Each track of a mower pushes up with 736 N, 89 mm outboard of the frame wall that carries it, and so tries to splay outward; bumps triple this. A tie behind the cutting deck must hold the two sides square. Measured with x forward, z up from the ground and y = 0 on the centreline, it rests on two steel shelves, one a side, whose tops are at z = 146, from y = ±321 to ±380, and which end at x = -350. The track beams lie under the shelves from y = ±360 outward. The frame walls, from y = ±311 to ±315, are notched to let the tie through: the notch is open to the rear, ends at x = -310 and reaches up to z = 176.3. Screw ends on the moving deck come back to x = -307. It is welded in place and works in wet grass, so separate 2 mm steel caps are welded over its open ends. The yearly need is 1,000, one per mower.

The splaying moment is 736 N × 89 mm = 65 N m, and it bends the tie evenly from end to end, so a constant closed section suits it. Stock box section, 40 × 30 × 3 mm in S235, needs only sawing. Laid flat it fills x = -350 to -310 and clears the deck's screws by about 3 mm.

Its section modulus in that position, with its rounded corners, is about 3,070 mm³. If it took the whole moment alone it would see 21 MPa, and 64 MPa on a threefold bump.

Both ends are sawn at 45°, with the long side down. The underside is 756 mm long and reaches y = ±378, so it bears on the shelves beyond the beams' inner edges. The top is 696 mm long. The slope eases the load into the beams instead of stopping the full section at one line.

The model, in CadQuery:

```python
"""Cross tie. It lies along z, which runs across the mower, with +y down; the origin is its middle, at x = -330, y = 0, z = 161 on the mower.
Both ends are mitred at 45 degrees, which eases the load into the beams."""

import cadquery as cq

CROSS_TIE, CROSS_TIE_Y = (40, 30, 3), 363  # box section from beam to beam behind the deck, which keeps the tracks from splaying


def box_section(w, h, wall, length, grow=0):
    """A bar with the outline of a steel box section, grown outward."""
    return cq.Workplane("XY").box(w + 2 * grow, h + 2 * grow, length).edges("|Z").fillet(2 * wall + grow)


w, h, wall = CROSS_TIE
length = 2 * (CROSS_TIE_Y + h)
mitred = (
    cq.Workplane("YZ", origin=(-w, 0, 0))
    .polyline([(-h, h - CROSS_TIE_Y), (h, -h - CROSS_TIE_Y), (h, CROSS_TIE_Y + h), (-h, CROSS_TIE_Y - h)])
    .close()
    .extrude(2 * w)
)
tie = box_section(*CROSS_TIE, length).cut(box_section(*CROSS_TIE, length, -wall)).intersect(mitred)

result = tie
```
